This piece joins a heavy robot's lower arm and forearm. Take the elbow axis as datum, y along it, x forward, z up. A reducer's output face, 310 across with 24 M12 threads on a 228 circle, four 20 mm dowel holes on a 156 circle and a grease port at x = 134, z = -32, meets the piece at y = 27. Its motor, 178 square with a 114.3 pilot and four M12 on a 200 circle, sits opposite. The lower arm's drum, 197 in radius, turns alongside beyond y = -50, with the reducer's flange, of the same radius, bolted to it and reaching to y = -26; a travel stop seats at y = -194, 238 above the axis. The forearm bolts on at x = 177, centred at z = 300, with a 280 pilot and sixteen M12 on a 334 circle. Three concentric shafts run there, the largest in a 90 mm bearing, geared in grease to motors on a plate at x = -88, 110 to either side and 180 above the shafts, the upper one through an idler whose 22 mm pin seats in this piece 105 above them. The elbow carries 11 kN m steadily and 27.3 at peak, in dust and coolant. 300 a year.

One casting joins the elbow drum, the gear case and the forearm flange, so the shaft line and the elbow axis are bored in the same piece and stay square. Ductile iron is stiff and takes threads; cores form the gear case and the cup round the reducer.

The drum is 390 across. A 43 mm wall separates reducer and motor, and 24 M12 screws pass through it in four groups that just clear the motor's flat sides. At 65 kN each and a friction of 0.15 they hold 24 × 65 × 0.15 × 0.114 = 27 kN m. That only about equals the peak, so four 20 mm dowels under the motor share it.

Where the lower arm's drum turns, the casting is cut back to a radius of 203, leaving 6 mm. A neck and a web tie the drum to the forearm flange. The gear case follows the three motor positions and has grease plugs at its side and top. A raised pad near the drum carries the travel stop.

The model, in CadQuery:

```python
"""Elbow housing."""

import math
import cadquery as cq

PITCH = {2.5: 0.45, 3: 0.5, 4: 0.7, 5: 0.8, 6: 1, 8: 1.25, 10: 1.5, 12: 1.75, 16: 2, 20: 2.5}
DRILL_POINT, JIG_POINT, TAP_RUN_OUT = 140, 118, 2.5  # degrees, on the mill and in the drill jig; pitches of core hole under a thread


class Holes:
    def __init__(self, plane, points, d, depth, kind="drill", sunk=None, point=DRILL_POINT):
        self.plane, self.points, self.d, self.depth = plane, points, d, depth
        self.kind, self.sunk, self.point = kind, sunk, point


def near(y, x=0, z=0):
    return cq.Plane((x, y, z), (1, 0, 0), (0, -1, 0))


def far(y, x=0, z=0):
    return cq.Plane((x, y, z), (-1, 0, 0), (0, 1, 0))


def front(x, y=0, z=0):
    return cq.Plane((x, y, z), (0, 1, 0), (1, 0, 0))


def rear(x, y=0, z=0):
    return cq.Plane((x, y, z), (0, -1, 0), (-1, 0, 0))


def top(z, x=0, y=0):
    return cq.Plane((x, y, z), (1, 0, 0), (0, 0, 1))


def raised(plane, amount):
    """A plane moved along its normal."""
    return cq.Plane(plane.origin + plane.zDir * amount, plane.xDir, plane.zDir)


def polar(radius, angle):
    return radius * math.cos(math.radians(angle)), radius * math.sin(math.radians(angle))


def ring(radius, count, start=0):
    return [polar(radius, start + 360 * k / count) for k in range(count)]


def clusters(radius, groups, count, step, start=0):
    return [polar(radius, start + 360 * g / groups + step * (k - (count - 1) / 2)) for g in range(groups) for k in range(count)]


def grid(us, vs):
    return [(u, v) for u in us for v in vs]


def box(u0, u1, v0, v1, corner=0):
    return [(u0, v0, corner), (u1, v0, corner), (u1, v1, corner), (u0, v1, corner)]


def both_sides(half):
    """An outline that is symmetric about its second axis, from its right half."""
    return [*half, *((-p[0], *p[1:]) for p in reversed(half) if p[0])]


CENTRE = [(0, 0)]
ELBOW_RISE = 300
SEAT_OVER = 0.01
MOTOR_PILOT = 114.3
MOTOR_BOLTS = ring(100, 4, 45)
O_RING_SEAT = (123, 2.3)
MOTOR_SEAT_DEPTH = 8
SHOULDER_CARRIER_D = 310
PORT_D = 8
MAIN_CARRIER_BOLTS = clusters(114, 4, 6, 11.5)
MAIN_DOWEL = (20, 40)
MAIN_DOWELS = ring(78, 4)
INPUT_SEAL = (52, 72, 8)
CHEEK_FACE = 295
LAND_R = 135
LAND_RISE = 4
CARRIER_Y, CUP_R, CUP_SEAT, CUP_CHAMFER, INPUT_HOLE, INPUT_SEAL_FLOOR = 270, 176, 8, 12, 62, 18
CHEEK_WALL = CHEEK_FACE - CARRIER_Y
ELBOW_CARRIER_Y = 27
STOP_BOLT, STOP_SCREW = polar(238, 96), polar(252, 76)
STOP_DOWELS = [polar(224, 89), polar(250, 88.5)]  # they take the blow, and the screws only hold the block on
ELBOW_DRUM_R, ELBOW_MOUTH, ELBOW_BACK, ELBOW_SWEEP_R, ELBOW_STOP_Y = 195, -22, 125, 203, -194
ELBOW_RAIL_Y = -138
RAIL_STEP_R, RAIL_STEP_Y = 228, -122  # the rail's inner edge is set back, and passes the lower arm while the front buffer gives
ELBOW_WALL = 43  # between the carrier and the motor
ELBOW_PLUG = front(ELBOW_DRUM_R + 6, 34, -32)
ELBOW_PORT = (134, ELBOW_PLUG.origin.z)  # where that drilling turns into the reducer
CASE_REAR = -88
CASE_FLOOR = -14
CASE_HALF = 190
SIDE_CENTRES, TOP_CENTRES, IDLER_CENTRES, IDLER_BOSS, IDLER_SHANK, IDLER_SEAT = 110, 180, 105, -21, 22, 11
PLATE_SCREWS = grid((-SIDE_CENTRES, SIDE_CENTRES), (-75, 75)) + grid((-73, 73), (TOP_CENTRES,)) + [(0, TOP_CENTRES + 73)]
PLATE_DOWELS = grid((-173, 173), (-30,))
TUNNEL, TUNNEL_HALF, TUNNEL_WALL = (6, 96, 292, 468), 175, 12
ROOT_X = 177
ROOT_R = 185
ROOT_PILOT = (280, 6)
ROOT_BOLTS = ring(167, 16)
TAPER_BEARINGS = {"32004": (20, 42, 15), "32910": (50, 72, 15), "32912": (60, 85, 17)}
BEARINGS = {"6005": (25, 47, 12), "6804": (20, 32, 7), "6809": (45, 58, 7), "6814": (70, 90, 10), "6820": (100, 125, 13),
            "3004": (20, 42, 16), "NKI25": (25, 38, 20), **TAPER_BEARINGS}
SNAP_RINGS = {20: (19.2, 1.75, 1.2), 45: (43.8, 2.3, 1.5), 70: (68.2, 2.8, 2),  # series SW for shafts and SB for bores: groove, height, thickness
              32: (33.2, 2.3, 1.5), 42: (43.2, 2.3, 1.5), 58: (59.2, 2.3, 1.5), 85: (86.8, 3.4, 2.5), 90: (91.8, 3.4, 2.5)}
GROOVE_PLAY = 0.1
ROLL_PLANE = -35
ELBOW_CLIP_R, ELBOW_CLIPS = 212, [(240, 76), (165, 30)]  # angle about the elbow, y


def housed(size):
    """Bore and depth of the seat for a bearing's outer ring (M7)."""
    return BEARINGS[size][1] - SEAT_OVER, BEARINGS[size][2]


ROLL_RACE, ROLL_BEARING, ROLL_SEAL = 37, "6814", (80, 100, 10)

ELBOW_DRIVE = far(ELBOW_CARRIER_Y)
ELBOW_CLIP_SEATS = [cq.Plane((polar(ELBOW_CLIP_R, a)[0], y, polar(ELBOW_CLIP_R, a)[1]), (0, 1, 0), (polar(1, a)[0], 0, polar(1, a)[1])) for a, y in ELBOW_CLIPS]


def drive_holes(drive, wall):
    """The holes in the wall between a main reducer and its motor, which covers the dowels."""
    land = raised(drive, wall)
    return {"carrier": Holes(land, MAIN_CARRIER_BOLTS, 13.5, wall + 1), "carrier dowels": Holes(land, MAIN_DOWELS, MAIN_DOWEL[0], wall + 1, "ream"),
            "main motor": Holes(land, MOTOR_BOLTS, 12, CHEEK_WALL + 4, "tap")}


def radial(plane, radius, angle):
    """The plane that touches a cylinder about a plane's normal."""
    spot = plane.toWorldCoords(polar(radius, angle))
    return cq.Plane(spot, plane.zDir, spot - plane.origin)


def zero_hole(plane, radius, angle):
    """Each axis has one on either side of its joint. They take a two-pin gauge only at zero, where the encoder is set."""
    return Holes(radial(plane, radius, angle), CENTRE, 6, 8, "ream", point=JIG_POINT)


def stop_holes(y):
    return {"stop bolt": Holes(near(y), [STOP_BOLT], 20, 30, "tap"), "stop screw": Holes(near(y), [STOP_SCREW], 10, 20, "tap"),
            "stop dowels": Holes(near(y), STOP_DOWELS, MAIN_DOWEL[0], MAIN_DOWEL[1] / 2, "ream", point=JIG_POINT)}


ELBOW_HOLES = {
    **drive_holes(ELBOW_DRIVE, ELBOW_WALL),
    "idler": Holes(rear(IDLER_BOSS + IDLER_SEAT, z=ELBOW_RISE + IDLER_CENTRES), CENTRE, 6, 10, "tap"),
    "forearm": Holes(front(ROOT_X, z=ELBOW_RISE), ROOT_BOLTS, 12, 20, "tap"),
    "plate": Holes(rear(CASE_REAR, z=ELBOW_RISE), PLATE_SCREWS, 10, 24, "tap"),
    "dowels": Holes(rear(CASE_REAR, z=ELBOW_RISE), PLATE_DOWELS, 8, 12, "ream"),
    **stop_holes(ELBOW_STOP_Y),
    "window": Holes(near(-TUNNEL_HALF), grid((TUNNEL[0] - 5, TUNNEL[1] + 5), (TUNNEL[2] - 2, 380, TUNNEL[3] + 2)), 5, 10, "tap"),
    "clamp lug": Holes(near(-205), grid((-14,), (365, 395)), 8, 14, "tap"),
    "plug": Holes(ELBOW_PLUG, CENTRE, 10, 16, "tap", (30, 4)),
    "grease way": Holes(ELBOW_PLUG, CENTRE, 6, ELBOW_PLUG.origin.x - ELBOW_PORT[0], point=JIG_POINT),
    "grease port": Holes(near(ELBOW_CARRIER_Y), [ELBOW_PORT], PORT_D, 12, point=JIG_POINT),
    "zero": zero_hole(far(ELBOW_MOUTH + 12), ELBOW_DRUM_R, 270),
    "grease inlet": Holes(far(CASE_HALF - 16, -36, ELBOW_RISE), CENTRE, 10, 19, "tap"),
    "grease outlet": Holes(top(ELBOW_RISE + TOP_CENTRES + 66), [(-36, 0)], 10, 21, "tap"),
    "loop clip": Holes(ELBOW_CLIP_SEATS[0], CENTRE, 8, 16, "tap"),
    "wrist clip": Holes(ELBOW_CLIP_SEATS[1], CENTRE, 8, 16, "tap")}


def outline(points):
    """A polygon; a corner's third number rounds it (+) or chamfers it (-)."""
    sketch = cq.Sketch().face(cq.Wire.makePolygon([cq.Vector(*p[:2]) for p in points], close=True))
    for u, v, size in (p for p in points if len(p) > 2 and p[2]):
        corner = sketch.reset().vertices(cq.selectors.NearestToPointSelector((u, v, 0)))
        sketch = corner.fillet(size) if size > 0 else corner.chamfer(-size)
    return sketch.reset()


def sector(radii, angles, corner):
    wedge = [(0, 0), polar(2 * radii[1], angles[0]), polar(2 * radii[1], angles[1]), (0, 0)]
    return cq.Sketch().circle(radii[1]).circle(radii[0], mode="s").polygon(wedge, mode="i").vertices().fillet(corner).reset()


def slab(shape, plane, amount, draft=0):
    """Extrudes an outline from a plane."""
    sketch = outline(shape) if isinstance(shape, list) else shape
    return cq.Workplane(plane).placeSketch(sketch).extrude(amount, taper=draft)


def turned(section, plane=cq.Plane.XY()):
    """Revolves a half section (radius, height) about a plane's normal."""
    upright = cq.Plane(plane.origin, plane.xDir, plane.yDir * -1)
    return cq.Workplane(upright).placeSketch(outline(section)).revolve(360, (0, 0), (0, 1))


def disc(d, start, end, plane):
    return cq.Workplane(raised(plane, start)).circle(d / 2).extrude(end - start)


def seat(d, depth, plane, lead=0.8):
    """A machined bore with its lead-in."""
    return turned([(0, 0), (d / 2 + lead, 0), (d / 2, -lead), (d / 2, -depth), (0, -depth)], plane)


def snap_groove(d, face, plane):
    """The groove for a snap ring in a bore, behind a face."""
    floor = SNAP_RINGS[d][0] / 2
    return turned(box(d - floor, floor, face - SNAP_RINGS[d][2] - GROOVE_PLAY, face), plane)


def core_drill(holes):
    """Size and full depth of the drill that opens a hole."""
    if holes.kind == "tap":
        return round(holes.d - PITCH[holes.d] + 0.01, 1), holes.depth + TAP_RUN_OUT * PITCH[holes.d]
    if holes.kind == "ream":
        return holes.d - 0.2, holes.depth + 1
    return holes.d, holes.depth


def drill(holes):
    """A pattern of holes, with their counterbores and drill points."""
    d, deep = core_drill(holes)
    full = deep if holes.kind == "ream" else holes.depth
    mouth = [(holes.sunk[0] / 2, 0), (holes.sunk[0] / 2, -holes.sunk[1]), (holes.d / 2, -holes.sunk[1])] if holes.sunk else [(holes.d / 2, 0)]
    step = [(holes.d / 2, -full), (d / 2, -full)]
    point = [(d / 2, -deep), (0, -deep - d / 2 / math.tan(math.radians(holes.point / 2)))]
    tool = turned(list(dict.fromkeys([(0, 0), *mouth, *step, *point]))).val()
    return cq.Workplane(holes.plane).pushPoints(holes.points).eachpoint(lambda loc: tool.moved(loc), True)


def rounded_block(shape, plane, amount, radius, draft=0):
    """A pad whose outer edges are rounded."""
    return slab(shape, plane, amount, draft).faces(cq.selectors.DirectionMinMaxSelector(plane.zDir)).edges().fillet(radius)


def drive_room(drive, mouth):
    """The cup round a main reducer, and the hole for its input."""
    pilot, hole, beyond = SHOULDER_CARRIER_D / 2, INPUT_HOLE / 2, ELBOW_WALL + 6
    return turned([(0, mouth - 15), (CUP_R, mouth - 15), (CUP_R, -CUP_SEAT, -CUP_CHAMFER), (pilot, -CUP_SEAT), (pilot, 0), (hole, 0), (hole, beyond), (0, beyond)], drive)


def elbow_skin():
    axis, (x0, x1, z0, z1) = front(0, z=ELBOW_RISE), TUNNEL
    skin = turned([(0, -10), (128, -10), (140, 100), (172, 112, 10), (174, 140, 3), (ROOT_R - 2, 141, 3), (ROOT_R - 2, ROOT_X), (0, ROOT_X)], axis)
    case = both_sides([(CASE_HALF, -93, 55), (CASE_HALF, 90, 55), (87, 90, 16), (87, TOP_CENTRES + 87, 70)])
    skin = skin.union(rounded_block(case, raised(axis, CASE_REAR), 32, 5))
    lobes = both_sides([(CASE_HALF - 16, -87, 62), (CASE_HALF - 16, 76, 62), (66, 76, 16), (66, TOP_CENTRES + 66, 62)])
    skin = skin.union(rounded_block(lobes, raised(axis, CASE_REAR + 20), x0 - 22 - CASE_REAR, 14))
    skin = skin.union(slab(box(x0 - TUNNEL_WALL, x1 + TUNNEL_WALL, z0 - TUNNEL_WALL, z1 + TUNNEL_WALL, 10), near(TUNNEL_HALF), 2 * TUNNEL_HALF))
    for inner, y in ((210, RAIL_STEP_Y), (RAIL_STEP_R, ELBOW_RAIL_Y)):  # stop rail
        skin = skin.union(slab(sector((inner, 271), (51, 105), 6), near(-60), -60 - y))
    skin = skin.union(slab(sector((210, 271), (69, 105), 6), near(-60), -60 - ELBOW_STOP_Y))  # stop pad
    skin = skin.union(rounded_block(box(-27, -1, 350, 410, 6), near(-120), 85, 2))
    skin = skin.union(rounded_block(box(95, 138, -75, 50, 8), top(440), 62, 3))
    skin = skin.cut(disc(2 * ELBOW_SWEEP_R, 0, 250, near(ELBOW_MOUTH)))
    skin = skin.union(turned([(0, ELBOW_MOUTH), (ELBOW_DRUM_R, ELBOW_MOUTH), (ELBOW_DRUM_R - 2, ELBOW_BACK - 26, 12), (166, ELBOW_BACK, 6), (0, ELBOW_BACK)], far(0)))
    skin = skin.union(rounded_block([(-189, 5, 14), (-187, 94, 30), (-171, 112, 20), (-171, 330, 20), (78, 330, 20), (78, 200, 40), (150, 115, 14)], far(ELBOW_MOUTH), 143, 10, 1))  # neck
    skin = skin.union(rounded_block([(-60, 100, 14), (-150, 30, 14), (-176, 60, 40), (-176, 225, 14), (-120, 225, 14), (-60, 200, 14)], far(98), 47, 10, 1))  # web from the drum to the forearm flange
    skin = skin.union(turned([(0, -25), (30, -25), (20, 0, 2), (0, 0)], ELBOW_PLUG))
    for plane in ELBOW_CLIP_SEATS:
        skin = skin.union(disc(34, -25, 0, plane))
    return skin.union(slab([(8, -170), (8, -262, 5), (-14, -266, 4), (-14, -286, 4), (46, -286, 16), (46, -170)], near(108), 26))  # hook for a dress pack


def elbow_room():
    axis = front(0, z=ELBOW_RISE)
    room = slab(box(*TUNNEL, 12), near(TUNNEL_HALF + 15), 2 * TUNNEL_HALF + 30)
    room = room.union(slab(box(-100, 100, -78, -26, 22), raised(axis, 8), 125))  # hollows of the neck
    room = room.union(slab([(-56, 170, 10), (62, 166, 60), (135, 112, 8), (135, 170, 10), (100, 202, 10), (-56, 202, 10)], near(155), 110))
    room = room.cut(disc(116, -10, 120, axis))  # tube round the shafts
    case, depth = raised(axis, CASE_REAR - 15), CASE_FLOOR - CASE_REAR + 15
    room = (
        room.union(cq.Workplane(case).circle(78).extrude(depth))
        .union(cq.Workplane(case).slot2D(2 * SIDE_CENTRES + 100, 100).extrude(depth))
        .union(cq.Workplane(case).pushPoints([(0, TOP_CENTRES / 2)]).slot2D(TOP_CENTRES + 100, 100, 90).extrude(depth))
    )
    room = room.cut(disc(31, IDLER_BOSS, 0, front(0, z=ELBOW_RISE + IDLER_CENTRES)))
    pilot, floor = ROOT_PILOT[0] / 2, ROOT_X - ROOT_PILOT[1] - 2
    room = room.union(turned([(0, CASE_FLOOR - 5), (41, CASE_FLOOR - 5), (41, 122, 6), (108, 122, 14), (122, floor), (pilot, floor), (pilot, ROOT_X + 15), (0, ROOT_X + 15)], axis))
    room = room.union(drive_room(ELBOW_DRIVE, ELBOW_MOUTH - ELBOW_CARRIER_Y))
    return room.union(turned([(0, 0), (144, 0, 8), (150, 72), (0, 72)], raised(ELBOW_DRIVE, ELBOW_WALL + LAND_RISE)))


housing = elbow_skin().cut(elbow_room())

# Seats for the carrier on one side of the wall, and for the motor and its input's seal on the other
land = raised(ELBOW_DRIVE, ELBOW_WALL)
housing = (
    housing.cut(disc(2 * LAND_R, 0, LAND_RISE, land))
    .cut(seat(SHOULDER_CARRIER_D, CUP_SEAT, near(ELBOW_CARRIER_Y - CUP_SEAT)))
    .cut(disc(O_RING_SEAT[0], -O_RING_SEAT[1], 0, land))
    .cut(seat(MOTOR_PILOT, MOTOR_SEAT_DEPTH - O_RING_SEAT[1], raised(land, -O_RING_SEAT[1]), 0.4))
    .cut(seat(INPUT_SEAL[1], INPUT_SEAL_FLOOR - MOTOR_SEAT_DEPTH, raised(land, -MOTOR_SEAT_DEPTH)))
)

housing = housing.cut(seat(*ROOT_PILOT, front(ROOT_X, z=ELBOW_RISE)))
(_, mouth, step), (race, width), groove_face = ROLL_SEAL, housed(ROLL_BEARING), ROLL_PLANE + ROLL_RACE
housing = (
    housing.cut(seat(mouth, step + 1, rear(CASE_FLOOR, z=ELBOW_RISE)))
    .cut(seat(race, groove_face + width - CASE_FLOOR - step - 1, rear(CASE_FLOOR + step + 1, z=ELBOW_RISE)))
    .cut(snap_groove(BEARINGS[ROLL_BEARING][1], groove_face, front(0, z=ELBOW_RISE)))
    .cut(seat(IDLER_SHANK, IDLER_SEAT, rear(IDLER_BOSS, z=ELBOW_RISE + IDLER_CENTRES), 0.4))
)
for holes in ELBOW_HOLES.values():
    housing = housing.cut(drill(holes))

result = housing
```
